The operator fills a drone's spray tank through this neck. It sits on a flat face of the HDPE tank, 3 mm thick, over a 100 mm hole, and must become a tight and permanent part of the tank. A screw cap with an M110 x 4 thread closes it: the cap's skirt reaches 21.4 mm below its sealing face, and a foam ring from 94 to 105 mm across lies between, 1.7 mm thick when squeezed. A strainer basket hangs in the neck by a rim 99 mm across and 1.7 mm thick; below the rim the basket is 92 mm. Contents are pesticides, and the cap is opened at every refill. 300 a year.

To become one with the tank it has to be HDPE too, because then it can be spin-welded, and HDPE stands the pesticides. For 300 a year I turn it. A mould with a 110 mm thread would cost more than the lathe time saves.

A spigot of 99.6 mm centres it in the tank's hole, and a flange 116 mm across and 3 mm thick gives the weld its face.

Height follows from the cap. Its skirt ends 21.4 - 1.7 = 19.7 mm below the neck's top, so with the 3 mm flange the neck needs more than 22.7 mm. At 24 mm the skirt stops 1.3 mm short of the flange, and all the tightening goes into the seal.

The thread runs out in a groove of 104.5 mm, where the cutting tool can leave it.

The bore is 94 mm, wide enough for the basket. A step 99.8 mm across and 2 mm deep takes the strainer's rim 0.3 mm below the neck's top, so the foam ring seals on the neck itself.

The model, in build123d:

```python
"""Filler neck."""

from build123d import *

TANK_WALL = 3
NECK_D = 110
NECK_BORE = 94
NECK_H = 24
NECK_FLANGE = (116, 3)
NECK_SPIGOT = 100
NECK_RELIEF = (104.5, 4.15)
STRAINER, STRAINER_RIM = (99, 92, 74, 64), 2  # rim, top, bottom, deep


def spun(*profile):
    """A body of revolution about z from (radius, z) corners."""
    with BuildPart() as body:
        with BuildSketch(Plane.XZ):
            Polygon(*profile, align=None)
        revolve(axis=Axis.Z)
    return body.part


def neck_profile():
    bore, seat, spigot, flange = NECK_BORE / 2, STRAINER[0] / 2 + 0.4, NECK_SPIGOT / 2 - 0.2, NECK_FLANGE[0] / 2
    inside = [(seat, NECK_H), (seat, NECK_H - STRAINER_RIM), (bore, NECK_H - STRAINER_RIM), (bore, -TANK_WALL)]
    foot, relief = NECK_FLANGE[1], NECK_RELIEF[0] / 2
    return inside, [(spigot, -TANK_WALL), (spigot, 0), (flange, 0), (flange, foot), (relief, foot), (relief, foot + NECK_RELIEF[1]), (NECK_D / 2, foot + NECK_RELIEF[1]), (NECK_D / 2, NECK_H - 1), (NECK_D / 2 - 1, NECK_H)]


inside, outside = neck_profile()

result = spun(*inside, *outside)
```
